A suction tool is made of two flat aluminium plates, each 80 x 130 mm with 8 mm corners, and I need the seal between them. Positions are from the middle, x along the short side.

Vacuum of 0.6 bar enters through a 12.5 mm hole at the middle of the upper plate. It spreads in 7 mm wide channels milled in the lower plate: one along x between x = ±22, and one along y at each end, to y = ±44. The plates are held by M4 screws at (±34, 0) and (0, ±50). Four M5 screw heads, 8.5 mm across, stand through the joint at (±11.1, ±11.1).

The closed joint should be 0.85 mm thick. The tool meets paper dust and traces of water-based glue, and is opened for cleaning. 60 pieces a year.

A cord seal would have to follow an H-shaped channel and pass between screw heads. A flat gasket over the whole face does it with no groove in either plate, and it goes back in easily after cleaning.

I cut it by laser from 1 mm NBR sheet, which stands water and light oil. No cutting die is needed for 60 a year. A joint of 0.85 mm asks for a squeeze of 15 %, and solid NBR misses it. Rubber gives way only by spreading, and this sheet has about 8400 mm² under load against some 1030 mm² of free edge. At 60 Shore A that takes roughly 50 MPa. The four M4 screws, at about 3.7 kN each, give 4 × 3700 / 8400 = 1.8 MPa, so the joint stays near 1 mm, 0.15 mm too thick. Before it is made, the material must change to 1 mm cork-filled NBR sheet, whose cork gives way within the sheet; outline and holes stay. It must be a soft grade, listed at 25 % squeeze or more under 2.8 MPa: in proportion, the screws' 1.8 MPa then give at least 25 × 1.8 / 2.8 = 16 %. The screws are then tightened evenly until the joint measures 0.85 mm.

The outline follows the plates. A 12.5 mm hole lets the vacuum through at the middle. The M5 heads pass 9 mm holes, and the M4 screws 4.5 mm ones.

The narrowest sealing strip lies between a 9 mm hole and the edge of a long channel: 22 − 3.5 − 11.1 − 4.5 = 2.9 mm. Elsewhere the strips are wider, so the screws' places needn't change.

The model, in build123d:

```python
"""Tool seal."""

from math import cos, radians, sin
from build123d import *

HUB_PCD = 31.5
TOOL = (80, 130)
TOOL_SEAL = 1
TOOL_SCREWS = ((-34, 0), (34, 0), (0, -50), (0, 50))
CLEAR = {3: 3.4, 4: 4.5, 5: 5.5, 6: 6.6, 8: 9, 10: 11}
FALLING = (Align.CENTER, Align.CENTER, Align.MAX)


def level(z):
    """The plane of a face that looks up."""
    return Plane.XY.offset(z)


def ring(pcd, count, start=0):
    """Points on a bolt circle."""
    return [(pcd / 2 * cos(a), pcd / 2 * sin(a)) for a in (radians(start + 360 * k / count) for k in range(count))]


def drill(plane, points, d, depth):
    """Holes into the face that lies in plane."""
    with Locations(*(plane.location * Pos(*p) for p in points)):
        Cylinder(d / 2, depth, align=FALLING, mode=Mode.SUBTRACT)


HUB_SCREWS = ring(HUB_PCD, 4, 45)
HEAD_WAY = 9  # the M5 screws bear on the upper plate: their heads pass the lower plate and the gasket


def tool_blank(thick, screw_way):
    with BuildPart() as blank:
        with BuildSketch():
            RectangleRounded(*TOOL, 8)
        extrude(amount=thick)
        drill(level(thick), HUB_SCREWS, screw_way, thick)
    return blank.part


thick = TOOL_SEAL
screw_way = HEAD_WAY

with BuildPart() as cover:
    add(tool_blank(thick, screw_way))
    drill(level(thick), [(0, 0)], 12.5, thick)
    drill(level(thick), TOOL_SCREWS, CLEAR[4], thick)

result = cover.part
```
